We need the lid of a 24 kg battery module that slides into a cabinet bay. It closes the top and the left side (seen from behind). Datum: x from centre, y forward from the rear face, z up from the shelf, in mm. Outer faces: x −54.5, z 155, y to 630.

The tray's left wall has its outside at x −53.5, up to z 32; its right wall has its inside at x 53.5, up to z 152. Rivets, 3.2: top x ±32.5 at y 7.7 and 620; left z 27, y 21 to 609 by 147, and z 42 and 130 at y 620; right z 147, y 21, 315, 609.

The rear edge must find its way under the shelf above. A bay lug, 13 high at the left edge, must stop withdrawal at y 380 against 250 N, release on a 3 mm lift, and let the module in. Vent 6,000 mm² clear of pads left of x 7. Yearly: 20,000.

One folded sheet can do all of this: 1 mm galvanised steel, pierced and blanked flat, then folded on a press brake.

The left side runs down to z 21.5, over the tray's wall. From it a fin reaches to z 10, so it overlaps the lug by 3 mm. Its corner is rounded by 1 mm, which leaves 2 mm of flat face: 250 N / 2 mm² = 125 MPa, below the sheet's yield of about 220 MPa. Behind a 10 mm land, a 12° ramp rides over the lug on the way in.

At the rear an 11.5 mm lip slopes down at 50° and leads the case under the shelf. On the right a 13 mm flange tucks inside the tray's wall; notches part it into five tongues, which enter more easily than one long edge.

Six rows of 96 holes, 4.2 mm across, open 7,980 mm². They start at x 9, clear of the pads. The outer rivet holes on top and left are countersunk so that nothing catches in the bay.

The model, in FreeCAD:

```python
"""Cover."""

from math import cos, radians, sin, tan
import FreeCAD as App
import Part
from FreeCAD import Vector

WIDTH = 109
HEIGHT = 155
SHEET = 1
LENGTH, FLANGE = 630, 13
PLATE = 2
RIGHT, LEFT = WIDTH / 2, -WIDTH / 2
SKIRT_Z = 21.5
LIP, LIP_ANGLE, NOTCH, NOTCH_PITCH, TONGUES = 11.5, 50, 12, 136, 5
VENT_D, VENT_PITCH, VENT_ROWS, VENT_COUNT, VENT_AT = 4.2, 5.7, 6, 96, (25.5, 298)
FIN_Y, FIN_Z, FIN_LAND, FIN_ANGLE = 380, 10, 10, 12
RIVET_HOLE = 3.4
RIVET_INSET = 7.7
SINK_D = 5.8
SINK_ANGLE = 120
TOP_RIVET_X, SIDE_RIVET_Y, PANEL_RIVET_Y, PANEL_RIVET_Z = (-32.5, 32.5), [LENGTH / 2 + 147 * i for i in range(-2, 3)], LENGTH - 10, (42, 130)
TOP_RIVETS, PANEL_TOP = ([(x, y) for x in TOP_RIVET_X] for y in (RIVET_INSET, PANEL_RIVET_Y))
LEFT_RIVETS = [(27, y) for y in SIDE_RIVET_Y]
RIGHT_RIVETS = [(y, 147) for y in SIDE_RIVET_Y[::2]]  # placed so that their tails clear the batteries inside
PANEL_LEFT = [(z, PANEL_RIVET_Y) for z in PANEL_RIVET_Z]

half, top, slope = SHEET / 2, HEIGHT - SHEET / 2, radians(LIP_ANGLE)
tongue, left, right = RIGHT - SHEET, LEFT + 2.5, RIGHT - 3.5
bend_z = HEIGHT - 2 * SHEET


def block(inset):
    box = Part.makeBox(
        tongue - LEFT - 2 * inset,
        LENGTH - SHEET,
        HEIGHT - inset - SKIRT_Z,
        Vector(LEFT + inset, SHEET, SKIRT_Z),
    )
    edges = [e for e in box.Edges if e.BoundBox.ZMin > bend_z and e.BoundBox.XLength < half]
    return box.makeFillet(2 * SHEET - inset, edges)


def lip_bend(radius, angle):
    return Vector(left, bend_y - radius * sin(angle), bend_z + radius * cos(angle))


def countersunk(point, direction):
    drill = Part.makeCylinder(RIVET_HOLE / 2, 2 * PLATE, point, direction)
    depth = SINK_D / 2 / tan(radians(SINK_ANGLE / 2))
    return drill.fuse(Part.makeCone(SINK_D / 2, 0, depth, point, direction))


# folded sheet, inside radius SHEET
below_flange = Part.makeBox(
    SHEET, LENGTH - SHEET, HEIGHT - FLANGE - SKIRT_Z, Vector(tongue - SHEET, SHEET, SKIRT_Z)
)
cover = block(0).cut(block(SHEET)).cut(below_flange)

# the withdrawal stop reaches 3 below the top of the bay's lug; its ramp rides in over the lug
heel = FIN_Y - FIN_LAND
fin = Part.Face(Part.makePolygon([
    Vector(LEFT, FIN_Y, FIN_Z),
    Vector(LEFT, FIN_Y, SKIRT_Z),
    Vector(LEFT, heel - (SKIRT_Z - FIN_Z) / tan(radians(FIN_ANGLE)), SKIRT_Z),
    Vector(LEFT, heel, FIN_Z),
    Vector(LEFT, FIN_Y, FIN_Z),
])).extrude(Vector(SHEET, 0, 0))
fin = fin.makeFillet(
    SHEET,
    [e for e in fin.Edges if e.BoundBox.ZMax < FIN_Z + half and e.BoundBox.YLength < half],
)

# the sloping lip leads the case into its bay
bend_y = -half + 1.5 * SHEET * tan(slope / 2)
tip_y, tip_z = -half - LIP * cos(slope), top - LIP * sin(slope)
outer = [lip_bend(2 * SHEET, angle) for angle in (0, slope / 2, slope)]
inner = [lip_bend(SHEET, angle) for angle in (slope, slope / 2, 0)]
tip = Part.makePolygon([
    outer[-1],
    Vector(left, tip_y - half * sin(slope), tip_z + half * cos(slope)),
    Vector(left, tip_y + half * sin(slope), tip_z - half * cos(slope)),
    inner[0],
])
root = Part.makePolygon([
    inner[-1],
    Vector(left, FLANGE, HEIGHT - SHEET),
    Vector(left, FLANGE, HEIGHT),
    outer[0],
])
lip = Part.Face(Part.Wire([
    Part.Arc(*outer).toShape(),
    *tip.Edges,
    Part.Arc(*inner).toShape(),
    *root.Edges,
])).extrude(Vector(right - left, 0, 0))

# notches part the right flange into tongues that tuck in behind the tray's wall
notches = [
    Part.makeBox(
        2 * (RIGHT - right), NOTCH, FLANGE,
        Vector(right, NOTCH_PITCH * i - NOTCH / 2, HEIGHT - FLANGE),
    )
    for i in range(TONGUES)
]

cover = cover.fuse(fin).fuse(lip).cut(notches).removeSplitter()

holes = [
    Part.makeCylinder(RIVET_HOLE / 2, 2 * PLATE, Vector(RIGHT, y, z), Vector(-1, 0, 0))
    for y, z in RIGHT_RIVETS
]
holes += [
    countersunk(Vector(x, y, HEIGHT), Vector(0, 0, -1))
    for x, y in TOP_RIVETS + PANEL_TOP
]
holes += [
    countersunk(Vector(LEFT, y, z), Vector(1, 0, 0))
    for z, y in LEFT_RIVETS + PANEL_LEFT
]
holes += [
    Part.makeCylinder(
        VENT_D / 2,
        2 * SHEET,
        Vector(
            VENT_AT[0] + VENT_PITCH * (i - (VENT_ROWS - 1) / 2),
            VENT_AT[1] + VENT_PITCH * (j - (VENT_COUNT - 1) / 2),
            HEIGHT,
        ),
        Vector(0, 0, -1),
    )
    for i in range(VENT_ROWS)
    for j in range(VENT_COUNT)
]

result = cover.cut(holes)
Part.show(result)
```
